This torsion spring loads the lever of a spoke gauge. It should give about 0.5 N m at rest and 0.8 N m after 32.5 degrees of squeeze.

Datum: pivot axis and lever back face; x right, y up, in mm.
- Arbor: 10.5 diameter, reaching 17 behind the lever, closed by a 15 mm washer.
- Lever stud, at rest: (-23.3, 29.7). A squeeze turns it clockwise about the pivot. The wire runs in its groove, floor diameter 5, centred 3.7 behind the lever.
- Saddle on the body: wire centre at (24.2, 21.6), 14.9 behind the lever, leg at 53.5° from x. A screw moves it 8 mm further in or 6 mm out.
- A screw head beside the arbor reaches 2.2 behind the lever; stay clear.

The saddle takes wire up to 2.1 mm. Life is 100,000 squeezes, indoors. Quantity is 3,000 a year.

Spring steel wire of 2 mm fits the saddle. A 14 mm mean diameter in place at rest clears the arbor and gives an index of 7, which coils easily. With 5.3 turns and a third of each leg up to its seat, 35.6 and 31.2 mm out, the rate is 206,000 x 0.785 / 257 = 629 N mm/rad. Wound 45 degrees at rest, that makes 0.49 N m, and 0.85 N m at full squeeze.

The program draws the spring as coiled, before it is wound into place. Coiled to its shape in place at rest, with the legs 59 degrees apart, it would be slack there and give only 0.36 N m at full squeeze. So the legs are coiled 45 degrees further open, 104 degrees apart, which leaves 5.2 turns of 14.3 mm mean diameter at a pitch of 2.15 mm.

Bending stress on the coil's inside at full squeeze is 1,210 MPa, or 1,450 MPa with the screw fully in. Life is still to be tested.

In place at rest, the pitch of 2.1 mm leaves 0.1 mm between turns, and 0.05 mm is left at full squeeze with the screw fully in, so they do not rub. The coil starts 2.7 mm behind the lever, clear of the screw head. The legs are straight, 40 and 46 mm long, and run past their seats so that they cannot slip out as they slide. The spring is formed from one wire, blackened and oiled.

The part in FreeCAD (millimetres):

```python
"""Spring, as coiled: its legs are 45 degrees further apart than in place at rest.

The origin is on the coil's axis, in place 0.75 above the pivot axis and 3.7 behind the lever's back face; z points to the front.
"""

from math import asin, atan2, cos, degrees, radians, sin
import FreeCAD as App
import Part
from FreeCAD import Vector


def polar(r, angle):
    return Vector(r * cos(radians(angle)), r * sin(radians(angle)), 0)


def bearing(v):
    return degrees(atan2(v.y, v.x)) % 360


PLATE = 3
PIVOT = Vector(9.5, 18.5, 0)
EDGE = 0.3
RIVET_PROUD = 0.1
FLANGE_T = 1
ARBOR_D = 10.5
PLATE_GAP = FLANGE_T + RIVET_PROUD
LEVER_Z = -PLATE_GAP - PLATE
LEAN = 32
STUD_AT = Vector(-4, 37.5, 0)
WIRE, BODY_LEG, BODY_LEG_ANGLE = 2, 46, 53.5
COIL_R = 7
COIL_PITCH = 2.1
COIL_TURNS = 5
LEVER_LEG = 40
PRELOAD = 45
GROOVE_D = 5
GROOVE_AT = 3.7
COIL_AT = PIVOT + Vector(0, COIL_R - WIRE / 2 - ARBOR_D / 2, LEVER_Z - GROOVE_AT)  # the legs' load holds the coil against the arbor
STUD_REACH = PIVOT + polar(STUD_AT.Length, bearing(STUD_AT) + LEAN) - Vector(COIL_AT.x, COIL_AT.y, 0)
LEVER_LEG_ANGLE = bearing(STUD_REACH) - degrees(asin((COIL_R + WIRE / 2 + GROOVE_D / 2) / STUD_REACH.Length))
COIL_ANGLE = 360 * COIL_TURNS + 180 + BODY_LEG_ANGLE - LEVER_LEG_ANGLE
COIL_L = COIL_PITCH * COIL_ANGLE / 360

# The sizes above are in place at rest. As coiled, the lever's leg stands back by the preload,
# and the same wire makes fewer, wider turns in the same length.
FREE_LEG_ANGLE = LEVER_LEG_ANGLE + PRELOAD
FREE_ANGLE = COIL_ANGLE - PRELOAD
FREE_R = COIL_R * COIL_ANGLE / FREE_ANGLE
FREE_PITCH = COIL_PITCH * COIL_ANGLE / FREE_ANGLE
LEVER_TIP = polar(FREE_R, FREE_LEG_ANGLE + 90) + polar(LEVER_LEG, FREE_LEG_ANGLE)
BODY_TIP = polar(FREE_R, BODY_LEG_ANGLE - 90) + polar(BODY_LEG, BODY_LEG_ANGLE) - Vector(0, 0, COIL_L)

helix = Part.makeHelix(FREE_PITCH, COIL_L, FREE_R).mirror(Vector(0, 0, 0), Vector(0, 0, 1))
coil = helix.rotated(Vector(0, 0, 0), Vector(0, 0, 1), FREE_LEG_ANGLE + 90).Edges[0]
coil_start, coil_end = [v.Point for v in coil.Vertexes]
path = Part.Wire([
    Part.makeLine(LEVER_TIP, coil_start),
    coil,
    Part.makeLine(coil_end, BODY_TIP),
])

profile = Part.Wire(Part.makeCircle(WIRE / 2, LEVER_TIP, coil_start - LEVER_TIP))
spring = path.makePipeShell([profile], True, False, 0)
ends = [f for f in spring.Faces if isinstance(f.Surface, Part.Plane)]
spring = spring.makeChamfer(EDGE, [e for f in ends for e in f.Edges])

result = spring
Part.show(result)
```
